A golf trolley's front frame folds down on a cross bolt. This part ends the rear frame and holds that bolt. The datum is the drive axle: x sideways, y forward along the frame tubes, which rise by 7° toward the front, z up and square to them.

Interfaces:
- Two frame tubes, 25 mm outside, at x ±54, z 25, ending at y 307, each with a 4.1 mm rivet hole in its top at y 290.
- M8 hinge bolt along x at y 321, z 8.
- The front frame's block, up to 77 mm wide, turns on the bolt through 135° downward. When open for use it butts on a flat face at y 311, from z 14 upward.
- A latch's catch plate, 28 mm wide, lies on top at z 44, with two 4.1 mm holes at x ±8, y 285.

Loads: the latch pulls forward with up to 1,100 N, 12 mm above the top; a caster's blow shuts the joint with 210 N m.

Outdoor use; 3,000 a year; no slack at the tubes.

Two tubes, a hinge and a butting face meet here, so one moulding in PA6-GF30 replaces a welded group. It is pulled along the tube sockets, which sets the draft and puts the open pockets at the rear.

The front wall, which takes the butting pressure, is 3.5 mm thick. Ribs at x 0 and ±22 brace it and support the top under the catch plate.

Each socket is 30 mm deep. It has 0.3 mm of play on the diameter at its floor and more at the mouth; adhesive fills this, and one rivet per tube secures it.

Two cheeks stand 78 mm apart, so the 77 mm block turns freely. They are 4.4 mm thick. 210 N m, borne 25 mm above the bolt, pulls it with 8.4 kN: 120 MPa on each cheek's 8 × 4.4 mm, to be tested. The 8.1 mm bolt holes are drilled in one jig after moulding, so that they line up.

The model, in build123d:

```python
"""Bridge block."""

import math
from build123d import *

SIDES = (1, -1)
DRAFT = math.tan(math.radians(0.6))  # per mm, on mouldings
SOCKET_PLAY = 0.3  # on the diameter at the floor of a moulded socket; adhesive fills it, and the draft
CHASSIS_TUBE = (25, 2.5)
RIVET_HOLE = 4.1
BEAM_Z = 25
CHASSIS_X, CHASSIS_END = 54, 307
BRIDGE_FROM, BRIDGE_PART, BRIDGE_FACE, BRIDGE_BOTTOM, BRIDGE_TOP, BRIDGE_RIVET_Y = 277, 298, 311, 14, 44, 290
CHEEK_X, CHEEK_T = 39, 4.4
PIVOT_Y, PIVOT_Z, PIVOT_HOLE = 321, 8, 8.1
KEEPER_RIVETS = [(x, 285) for x in (-8, 8)]


def facing(at, way):
    """A place whose Z points this way."""
    return Plane(origin=at, z_dir=way).location


def outline(corners, plane=Plane.XZ):
    """A closed sketch through corners (a, b), or (a, b, radius) where they are rounded."""
    with BuildSketch() as sketch:
        with BuildLine():
            Polyline(*[corner[:2] for corner in corners], close=True)
        make_face()
        for a, b, radius in (corner for corner in corners if len(corner) == 3):
            fillet(sketch.vertices().sort_by_distance((a, b))[0], radius)
    return plane * sketch.sketch


def slab(x0, x1, y0, y1, radius, plane):
    """A rectangle, with rounded corners if it has a radius."""
    return outline([(x, y, radius) if radius else (x, y) for x, y in ((x0, y0), (x1, y0), (x1, y1), (x0, y1))], plane)


def across(y):
    """The plane square to Y; its sketches are drawn in X and Z."""
    return Plane.XZ.offset(-y)


def leaning(x, y, lean):
    """A plane for a sketch in Y and Z that passes through (x, y) and leans in X by the draft."""
    return Plane((x - lean * y, 0, 0), (lean, 1, 0), (1, -lean, 0))


def turned(corners, mode=Mode.ADD, place=Location()):
    """Revolves a half section (radius, z) about the Z axis of a place."""
    revolve(place * outline(corners), Axis(place.position, Plane(place).z_dir), mode=mode)


def rod(at, way, d, length, mode=Mode.ADD):
    with Locations(facing(at, way)):
        Cylinder(d / 2, length, align=(Align.CENTER, Align.CENTER, Align.MIN), mode=mode)


def drill(at, way, d, depth):
    rod(at, way, d, depth, Mode.SUBTRACT)


def bridge_section(half, inset, y):
    side = [(half - inset, BRIDGE_BOTTOM + inset), (half - inset, 37.5 - inset, 3), (CHEEK_X - 0.4 * inset, BRIDGE_TOP - inset, 6)]
    return outline(side + [(-x, *rest) for x, *rest in reversed(side)], across(y))


holes = True

r, bottom, top, floor = CHASSIS_TUBE[0] / 2, BRIDGE_BOTTOM, BRIDGE_TOP, BRIDGE_FACE - 3.5
sockets = [facing((side * CHASSIS_X, 0, BEAM_Z), (0, 1, 0)) for side in SIDES]
with BuildPart() as pockets:
    loft([bridge_section(49, 2.8, BRIDGE_FROM), bridge_section(49, 3.2, floor)])
    for x in (-22, 0, 22):
        loft([slab(x - w, x + w, bottom, top, 0, across(y)) for w, y in ((0.9, BRIDGE_FROM), (1.25, floor))], mode=Mode.SUBTRACT)
    for socket in sockets:
        turned([(0, BRIDGE_FROM), (15.4, BRIDGE_FROM), (15.8, floor), (0, floor)], Mode.SUBTRACT, socket)
with BuildPart() as block:
    loft([bridge_section(49, (BRIDGE_PART - BRIDGE_FROM) * DRAFT, BRIDGE_FROM), bridge_section(56, 0, BRIDGE_PART), bridge_section(55, 0.15, BRIDGE_FACE)], ruled=True)
    for side, socket in zip(SIDES, sockets):
        turned([(0, BRIDGE_FROM), (15.05, BRIDGE_FROM), (15.3, BRIDGE_PART), (15, BRIDGE_FACE - 0.6, 3), (0, BRIDGE_FACE - 0.6)], place=socket)
        turned([(0, CHASSIS_END), (r + SOCKET_PLAY / 2, CHASSIS_END), (r + 0.45, BRIDGE_FROM + 0.6), (r + 1, BRIDGE_FROM), (0, BRIDGE_FROM)], Mode.SUBTRACT, socket)
        cheek = [(BRIDGE_PART, PIVOT_Z - 12.5), (PIVOT_Y + 12, PIVOT_Z - 12, 11), (PIVOT_Y + 12, PIVOT_Z + 9, 8), (BRIDGE_FACE - 1, top - 6), (BRIDGE_FACE - 1, bottom + 1), (BRIDGE_PART, bottom + 1)]
        loft([outline(cheek, leaning(side * x, PIVOT_Y, side * way * DRAFT)) for x, way in ((CHEEK_X, 1), (CHEEK_X + CHEEK_T, -1))])
    add(pockets.part, mode=Mode.SUBTRACT)
    if holes:
        drill((-50, PIVOT_Y, PIVOT_Z), (1, 0, 0), PIVOT_HOLE, 100)
        for side in SIDES:
            drill((side * CHASSIS_X, BRIDGE_RIVET_Y, BEAM_Z), (0, 0, 1), RIVET_HOLE, 20)
        for x, y in KEEPER_RIVETS:
            drill((x, y, top), (0, 0, -1), RIVET_HOLE, 6)

result = block.part
```
